Plate between gear and motor in a robot wrist joint. Datum: the gear's rear face, heights positive toward the motor.

- It clamps the gear to the housing: housing shoulder at +3, housing bore 70 mm, eight M3 screws on a 64 mm circle. 35 Nm peak passes through this clamp.
- Gear: 56 mm centring bore, 3.2 mm deep. Inside it is a flexing cup of 35.6 mm bore; the gear's input ends at −13.
- Front shaft bearing, 20 × 27 × 4, from −3.5 to +0.5. It must float on a 1 mm wave spring (55 N) and a 0.5 mm shim.
- Shaft seal, 20 × 25 × 3, from −8.5 to −5.5.
- Motor windings start at +3.5.
- Grease on the gear side must not reach the motor.
- 1,800 a year.

Bearing, seal and grease barrier all have to fit in a joint with only 3 mm between gear and housing shoulder. The plate therefore reaches into the gear's empty cup: a 32 mm hub goes down to −9.5, with 1.8 mm all round to the cup and 3.5 mm to the gear's input.

The hub is bored in steps. A 27.01 mm seat, 5.5 mm deep, takes bearing, spring and shim, with enough play for the outer ring to slide. Below it a 25 mm seat holds the seal, and a 1 mm lip stops it.

The 70 mm flange is 3 mm thick and takes the clamp. A 56 mm spigot centres the plate in the gear, and its O-ring groove completes the grease barrier. The motor side is dished 2.5 mm, down to the level where the bearing ends.

All of this is round, so the plate is turned from 6061-T6 and drilled. It stays bare: a 10 µm anodic coat would narrow the bearing's seat by 7 to 10 µm, and the outer ring, with 0.01 mm of play, could no longer be relied on to slide.

The model, in CadQuery:

```python
"""Small adapter plate. Z points toward the motor; the gear's rear face, the datum, lies at z = 26.5."""

import math
import cadquery as cq

PLAY = 0.03  # H7/g6 spigots, off the shaft
JOURNAL = 0.01  # k5 on the shaft, G6 in the seats
LEAD_IN = 0.4
CLEARANCE = {2: 2.4, 2.5: 2.9, 3: 3.4, 4: 4.5, 6: 6.6}
GROOVE_WIDTH = 1.3
GROOVE_DEPTH = 0.8
PILOT = 3
GEAR_SCREW = 3
SPRING = 1
SHIM = 0.5  # picked in steps of 0.05: the rear one leaves its bearing 0.05 of end float at most, the front one sets the wave spring's height

gear, gear_foot, gear_width, gear_circle, gear_screws = 70, 3, 23.5, 64, 8
brim_pilot, adapter = 56, 3
bearing, seal = ("6704", 20, 27, 4), (20, 25, 3)

gear_top = gear_foot + gear_width
shoulder = gear_top + adapter
front_top = gear_top + 0.5
front_foot = front_top - bearing[3]
spring_seat = front_foot - SPRING - SHIM  # the front bearing floats on its wave spring
seal_foot = spring_seat - 0.5 - seal[2]


def broken(profile):
    """Corners (diameter, z) of a turned profile; a third number breaks that corner by so much."""
    points = []
    for k, (d, z, *edge) in enumerate(profile):
        for to in (profile[k - 1], profile[(k + 1) % len(profile)]) if edge else ():
            share = edge[0] / math.hypot((to[0] - d) / 2, to[1] - z)
            points.append((d + (to[0] - d) * share, z + (to[1] - z) * share))
        if not edge:
            points.append((d, z))
    return points


def seal_groove(d, foot):
    """An O-ring groove in the middle of a spigot, going upward."""
    low = foot + (PILOT - GROOVE_WIDTH) / 2
    return [(d, low), (d - 2 * GROOVE_DEPTH, low), (d - 2 * GROOVE_DEPTH, low + GROOVE_WIDTH), (d, low + GROOVE_WIDTH)]


seat, pilot, dish, hub = bearing[2] + JOURNAL, brim_pilot - PLAY, brim_pilot - 7, bearing[2] + 5
lip, under = bearing[1] + 2, gear_top - PILOT
adapter_profile = [
    (lip, seal_foot - 1), (hub, seal_foot - 1, 1), (hub, under),
    (pilot, under, LEAD_IN), *seal_groove(pilot, under), (pilot, gear_top),
    (gear - PLAY, gear_top), (gear - PLAY, shoulder, LEAD_IN),
    (dish, shoulder), (dish - 4, front_top),
    (seat, front_top, 0.3), (seat, spring_seat),
    (seal[1], spring_seat, 0.3), (seal[1], seal_foot), (lip, seal_foot),
]

plate = (
    cq.Workplane("XZ")
    .polyline([(d / 2, z) for d, z in broken(adapter_profile)])
    .close()
    .revolve(360, (0, 0, 0), (0, 1, 0))
    .copyWorkplane(cq.Workplane("XY", origin=(0, 0, shoulder)))
    .polarArray(gear_circle / 2, 180 / gear_screws, 360, gear_screws)
    .hole(CLEARANCE[GEAR_SCREW])
)

result = plate
```
